- Job: one long side of a small cloth-covered box that holds clockwork. The winding key and a stop rod pass through it.
- Datum: bottom edge, at the middle of the length; x toward the back, z up.
- Top board: 4 mm thick and 229 mm long, underside at z = 52.5. It has two slots 30.1 mm long and 6 mm deep, centred at x = ±60.
- End walls: 6 mm thick, outer faces at x = ±114.5. Each has a finger from z = 17 to 34 that reaches the outer face of this wall.
- Key: 7 mm stem, turning at x = 83.5, z = 27.2. It must not touch.
- Stop rod: 2 mm, sliding at x = -2, z = 38. Its 8 mm collar stops on the inner face, with a hand pull of up to 10 N.
- Cloth is glued over the outside, so nothing may stand proud.
- Dry rooms; 40 a year.

The wall needs accurate joints and two holes, but carries little, so it is 6 mm spruce, cut by laser. That is light, takes glue well and needs no tooling.

Two 30 mm tabs rise 4 mm into the top board's slots and finish flush with its upper face. At each end a notch 6 mm deep and 17.1 mm high takes the end wall's 17 mm finger. The 0.1 mm of play in both joints leaves room for glue, and the flush faces let the cloth lie flat.

The key's hole is 8 mm, which clears the 7 mm stem by 0.5 mm all round, so the wall never rubs on it. The stop rod's hole is 2.5 mm. It is drilled after cutting, to stay parallel through 6 mm of wood. The collar keeps about 40 mm² of wood under it, so a 10 N pull presses at only 0.25 MPa.

The part in build123d (millimetres):

```python
"""Right wall, drawn flat: y here is the brief's z, and z runs inward from the outer face."""

import math
from build123d import *

BOX_L = 230
BOX_H = 57
COVER_T = 0.5
PLY_T = 6
TOP_T = 4
JOINT_PLAY = 0.1
TAB_L = 30
WOOD_L = BOX_L - 2 * COVER_T
DECK_Z = BOX_H - COVER_T
CEILING_Z = DECK_Z - TOP_T
FINGER_Z = (17, 34)
SIDE_TABS = (-60, 60)
MODULE = 0.5
BARREL_TEETH = 80
CAM_TEETH = 40
CAM_AT = (54, 22)
BARREL_BEARING = 10
KEY_HOLE = 8
STOP_AT = (-2, 38)
STOP_D = 2


def sin(a):
    return math.sin(math.radians(a))


def cos(a):
    return math.cos(math.radians(a))


def toward(at, distance, angle):
    return at[0] + distance * cos(angle), at[1] + distance * sin(angle)


BARREL_AT = toward(CAM_AT, MODULE * (BARREL_TEETH + CAM_TEETH) / 2, BARREL_BEARING)


def rectangle(x, y):
    return Face(Wire.make_polygon([(x[0], y[0]), (x[1], y[0]), (x[1], y[1]), (x[0], y[1])]))


RIGHT_WALL_HOLES = [(BARREL_AT, KEY_HOLE, "cut"), (STOP_AT, STOP_D + 0.5, "drill")]
holes = RIGHT_WALL_HOLES

with BuildPart() as wall:
    with BuildSketch():
        add(rectangle((-WOOD_L / 2, WOOD_L / 2), (0, CEILING_Z)))
        with Locations(*[(x, CEILING_Z) for x in SIDE_TABS]):
            Rectangle(TAB_L, 2 * TOP_T)
        with Locations(*[(end * WOOD_L / 2, sum(FINGER_Z) / 2) for end in (1, -1)]):
            Rectangle(2 * PLY_T, FINGER_Z[1] - FINGER_Z[0] + JOINT_PLAY, mode=Mode.SUBTRACT)
    extrude(amount=PLY_T)
    for at, d, _ in holes:
        with Locations((*at, PLY_T)):
            Hole(d / 2)

result = wall.part
```
